- Carries a saw motor's rotor and fan at 17,850 rpm and drives the gear. 20,000 a year.
- Datum: the front end of its teeth; distances run rearward along the axis.
- Gear: 51 spur teeth, module 1, 20°, shifted -0.45, at 0 to 12 mm; centres 30.5 mm apart.
- Front bearing: 15 mm bore, 23.5 to 32.5 mm, fitted over the teeth.
- Blade lock: a 2 mm plate at 33.5 to 35.5 mm with a slot 15.3 mm wide.
- Fan: 16.94 mm bore, 41.5 to 53.5 mm.
- Rotor: 15.96 mm bore, 53.5 to 179.5 mm.
- Rear bearing: 8 mm bore, 189.5 to 196.5 mm.
- Fan and rotor go on from the rear.
- Load: 6 Nm at the gear when the blade snags, and 20 Nm there with the shaft locked and still.

The teeth are cut on the shaft itself, because a 10-tooth pinion has no room for a bore. A +0.45 shift avoids undercut, and the tips are trimmed to 12.6 mm for a wider land.

Behind the teeth the neck is 8.3 mm, just under their 8.4 mm root, so the hob can run out. It is the weak point. Snagged, the tooth force is 250 N at 17.5 mm, which bends it at 78 MPa; locked at 20 Nm it sees about 260 MPa. A 1.5 mm fillet eases the step to the bearing seat. Case-hardened 16MnCr5 takes both loads and the tooth wear; the shaft is turned, hobbed, hardened and ground.

From the 19 mm collar the diameter falls rearward to 17, 16, 11 and 8 mm, so the fan and the rotor each stop at their own shoulder. Two flats 15 mm apart on the collar take the blade lock. Press seats have lead-in chamfers.

The model, in FreeCAD:

```python
"""Motor shaft. The front end of its teeth is at Z = -28.5, and rearward is -Z.

Fan and rotor are pressed on from the rear, each up to its own shoulder, over knurls that are not drawn.
"""

from math import acos, copysign, cos, degrees, pi, radians, sin, tan

import FreeCAD as App
import Part
from FreeCAD import Vector

MODULE = 1
PINION_TEETH = 10
SHIFT = 0.45
BACKLASH = 0.06
PINION_TIP = 12.6
LEAD_IN = (0.25, 0.7)  # depth and length of the chamfer that starts a press fit
FAN_BEARING_Z = -61
FAN_Z = -70
FAN_L = 12
FAN_BEARING_W = 9
END_BEARING_Z = -225
SHAFT_D = 19
FAN_BORE = 17
ROTOR_BORE = 16
SHAFT_FLATS = 15
LOCK_FLATS = (-67.5, -61.5)
PINION_Z, NECK_D, NECK_FILLET = (-28.5, -41), 8.3, 1.5
SHAFT = [(15.01, FAN_BEARING_Z, FAN_BEARING_Z + FAN_BEARING_W), (SHAFT_D, FAN_BEARING_Z, FAN_Z), (FAN_BORE, FAN_Z, FAN_Z - FAN_L), (ROTOR_BORE, FAN_Z - FAN_L, -210),
         (11, -210, END_BEARING_Z + 7), (8.006, END_BEARING_Z + 7, END_BEARING_Z)]


def polar(r, angle):
    return r * cos(radians(angle)), r * sin(radians(angle))


def rod(d, z0, z1):
    return Part.makeCylinder(d / 2, abs(z1 - z0), Vector(0, 0, z0), Vector(0, 0, z1 - z0))


def seat(d, root, tip):
    """Step of a shaft, with a lead-in at its tip."""
    depth, length = LEAD_IN
    start = tip - copysign(length, tip - root)
    lead_in = Part.makeCone(d / 2, d / 2 - depth, length, Vector(0, 0, start), Vector(0, 0, tip - root))
    return rod(d, root, start).fuse(lead_in)


def spline(points):
    curve = Part.BSplineCurve()
    curve.interpolate(points)
    return curve.toShape()


def gear_outline(z, teeth, shift, outside):
    """Involute teeth of 20 degrees, the first on X."""
    pitch, pressure = MODULE * teeth / 2, radians(20)
    base, root, tip = pitch * cos(pressure), pitch + MODULE * (shift - 1.25), outside / 2
    involute = lambda r: tan(acos(base / r)) - acos(base / r)
    half = (pi / 2 + 2 * shift * tan(pressure) - BACKLASH / MODULE) / teeth + involute(pitch)
    flank = [(r, degrees(half - involute(r))) for r in (base + (tip - base) * (k / 4) ** 1.5 for k in range(5))]
    foot = degrees(half) * 1.15
    edges = []
    for k in range(teeth):
        turn = 360 * k / teeth
        rising = [Vector(*polar(r, turn - a), z) for r, a in flank]
        falling = [Vector(*polar(r, turn + a), z) for r, a in flank[::-1]]
        foot_start = Vector(*polar(root, turn - foot), z)
        foot_end = Vector(*polar(root, turn + foot), z)
        next_foot = Vector(*polar(root, turn + 360 / teeth - foot), z)
        edges += [
            Part.makeLine(foot_start, rising[0]),
            spline(rising),
            Part.makeLine(rising[-1], falling[0]),
            spline(falling),
            Part.makeLine(falling[-1], foot_end),
            Part.makeLine(foot_end, next_foot),
        ]
    return Part.Wire(edges)


def flats(across, z0, z1):
    width = 12 - across / 2
    return [Part.makeBox(24, width, z1 - z0, Vector(-12, y, z0)) for y in (across / 2, -12)]


shaft = rod(NECK_D, SHAFT[0][2], PINION_Z[1])
steps = [shape(*step) for shape, step in zip((seat, rod, seat, seat, rod, seat), SHAFT)]
shaft = shaft.multiFuse(steps).removeSplitter()

neck_z = SHAFT[0][2]
neck_edges = [
    e for e in shaft.Edges
    if isinstance(e.Curve, Part.Circle)
    and abs(e.Curve.Radius - NECK_D / 2) < 0.01
    and abs(e.Curve.Center.z - neck_z) < 0.1
]
shaft = shaft.makeFillet(NECK_FILLET, neck_edges)

pinion = Part.Face(gear_outline(PINION_Z[1], PINION_TEETH, SHIFT, PINION_TIP)).extrude(
    Vector(0, 0, PINION_Z[0] - PINION_Z[1])
)

result = shaft.fuse(pinion).cut(flats(SHAFT_FLATS, *LOCK_FLATS)).removeSplitter()
Part.show(result)
```
